Design the housing that rests a boring machine's knee, 340 kg with table and work, on its hand-cranked lifting screw, and keeps the screw's gears meshed and greased; 150 a year. On the vertical screw axis, from the gears' mid-plane, the knee's shelf is 60 mm up, with four M8 threads 63 mm to the left and 26 mm to the right of the axis, 26 mm before and behind it, and a cover plate with holes to match is 20 mm down; between them sit a wheel 49.3 mm across and 24 wide, a 17 x 30 x 9 mm thrust bearing with its top at 21 mm, a 17 x 22 x 20 mm bush, and from 42 mm a 28 mm collar that draws the knee down. A 32.3 mm pinion enters from the front, its axis 36.8 mm to the left, with its tail in a 15 x 21 x 15 mm bush from 18 mm behind the screw axis and its front journal in a 34 mm sleeve that ends 17 mm before it.

The housing carries 340 x 9.81 = 3.3 kN and holds two crossed shafts in place. I mill it from continuously cast bar, 108 x 70 x 80 mm, which needs no pattern.

From below, a 52 mm bore leaves 1.4 mm round the wheel. A 30 mm step centres the thrust bearing, and the shoulder over it takes the weight at 3,300 / (0.785 x (30² - 22²)) = 10 N/mm². The 22 mm bush bore ends 0.2 mm under the collar, so the knee is drawn down with little lost motion.

A 34 mm cross bore lets the pinion in and also centres its sleeve; a 21 mm bore behind it takes the tail's bush. The bores open into each other where the gears mesh.

Four 9 mm holes run the full height for M8 screws. The weight presses the housing against the shelf, so the screws don't carry it. A tapped hole in the right side brings grease to the wheel.

The part in OpenSCAD (millimetres):

```openscad
// Gear case.

$fn = 96;
eps = 0.01;

CLEAR_8 = 9;

SCREW_NECK = [42, 45];
GEAR_MODULE = 2;
GEAR_HELIX = 45;
PINION_TEETH = 10;
WHEEL_TEETH = 16;
WHEEL_X = -GEAR_MODULE * (PINION_TEETH + WHEEL_TEETH) / 2 / cos(GEAR_HELIX);
CASE_X = [-72, 36];
CASE_DEPTH = 70;
CASE_Z = [-20, 60];
CASE_BOLTS = [for (x = [-63, 26], y = [-26, 26]) [x, y]];

// A body of revolution about z; steps are [diameter, z of its end].
module stepped(start, steps) {
    rotate_extrude()
        polygon([
            [0, start],
            for (i = [0 : len(steps) - 1])
                each [
                    [steps[i][0] / 2, i == 0 ? start : steps[i - 1][1]],
                    [steps[i][0] / 2, steps[i][1]]
                ],
            [0, steps[len(steps) - 1][1]]
        ]);
}

difference() {
    translate([CASE_X[0], -CASE_DEPTH / 2, CASE_Z[0]])
        cube([CASE_X[1] - CASE_X[0], CASE_DEPTH, CASE_Z[1] - CASE_Z[0]]);

    // wheel, thrust bearing 51103, bush, collar
    stepped(CASE_Z[0] - eps, [
        [52, 17],
        [30, 21],
        [22, SCREW_NECK[0] - 0.2],
        [30, CASE_Z[1] + eps]
    ]);

    translate([WHEEL_X, -CASE_DEPTH / 2 - eps, 0])
        rotate([-90, 0, 0])
            cylinder(d = 34, h = CASE_DEPTH / 2 + 18 + eps);

    translate([WHEEL_X, 0, 0])
        rotate([-90, 0, 0])
            cylinder(d = 21, h = CASE_DEPTH / 2 + eps);

    for (p = CASE_BOLTS)
        translate([p[0], p[1], CASE_Z[0] - eps])
            cylinder(d = CLEAR_8, h = CASE_Z[1] - CASE_Z[0] + 2 * eps);

    // for the grease nipple
    translate([CASE_X[1] + eps, 0, 0])
        rotate([0, -90, 0])
            cylinder(d = 6, h = 12 + eps);
}
```
